Plain bearing for the wheels of a pool cleaner: two per cleaner, 60,000 a year. Take the face of the body's fixed boss as zero and measure outward.

The ABS wheel's hub bore runs from 0.3 to 20.4. It is 16.6 across at its outer end and narrows inward by 0.7° a side. Outside it is a flat floor in a recess 36.6 across. The hub's inner end is 20.7 across and faces the boss, which is ABS too and 19.7 across. The fixed axle sleeve is glass-filled PBT, 12.0 across at 22.4, where its cap begins, and also narrows inward by 0.7° a side.

The wheel turns at about 20 rpm. A drive pinion pushes on it with up to 41 N, in a plane at 1.0, and its gear mesh needs the wheel to run close. The wheel also gets pushed in and out along its axle. Sandy water, no lubricant. It must come out for replacement.

ABS would wear on glass-filled PBT, so the wheel gets an acetal bush, moulded and pressed in by 0.03 mm a side. The press only seats it, so it can be pushed out again.

Bore and outside follow the tapers of axle and hub, which are the draft the mould needs anyway. The play is therefore 0.12 mm a side over the whole length, small enough for the gear mesh. The bush is 21.8 mm long. At 41 N that averages 0.16 MPa, and the length matters more against tilting, since the pinion pushes near one end.

A flange 24 mm across and 1.7 mm thick lies on the hub's floor and takes outward thrust against the cap, with 0.3 mm of room. The other end is meant to take inward thrust on the boss, also with 0.3 mm. As drawn it doesn't do so alone: it is flush with the hub's end, so the hub's ABS rubs on the boss too, in a ring from 16.1 to 19.7 across. Letting the bush stand proud isn't enough, since the boss would push it outward and only the press would hold it in the hub. Before the wheel is made, its hub's end must be cut back by 1 mm, to 1.3, which is asked of the wheel's designer, and a loose acetal washer added round the bush's end: 16.6 mm inside, 20 mm outside and 1 mm thick. The hub then pushes on the washer, still with 0.3 mm of room, and the bush stays as it is. The model still lacks both the cut and the washer. The bush's inner end has a 0.3 mm bevel to start it in the hub. The mould parts at the flange, off the running bore.

CAD program (OpenSCAD, mm):

```openscad
// Wheel bush.

$fn = 96;

DRAFT = 0.7;  // degrees
MESH_PLAY = 0.12;  // a side, in bearings that keep gears in mesh
GAP = 0.3;  // between pieces that pass each other
GRIP = 0.03;  // a side, in press fits; these only seat a piece, and a shoulder or its neighbour keeps it in
CAP_UNDER = 29.4;
HUB_END = 7.3;
HUB_FLOOR = 27.4;
AXLE_R = 6;
BUSH_R = 8.3;
BUSH_FLANGE_R = 12;
CHAMFER = 0.3;

// What a drafted face gives way over that length.
function lean(length, draft = DRAFT) = abs(length) * tan(draft);

function axle_radius(z) = AXLE_R - lean(CAP_UNDER - z);

function bush_radius(z) = BUSH_R + GRIP - lean(HUB_FLOOR - z);

// Its flange takes the wheel's outward thrust; a washer round its inner end must take the inward.
// z runs outward, and the boss's face is at z = 7.
module wheel_bush() {
    end = HUB_END;
    top = CAP_UNDER - GAP;
    rotate_extrude()
        polygon([
            [axle_radius(end) + MESH_PLAY + CHAMFER, end],
            [bush_radius(end) - CHAMFER, end],
            [bush_radius(end + CHAMFER), end + CHAMFER],
            [BUSH_R + GRIP, HUB_FLOOR],
            [BUSH_FLANGE_R, HUB_FLOOR],
            [BUSH_FLANGE_R, top],
            [axle_radius(top) + MESH_PLAY, top],
            [axle_radius(end + CHAMFER) + MESH_PLAY, end + CHAMFER],
        ]);
}

wheel_bush();
```
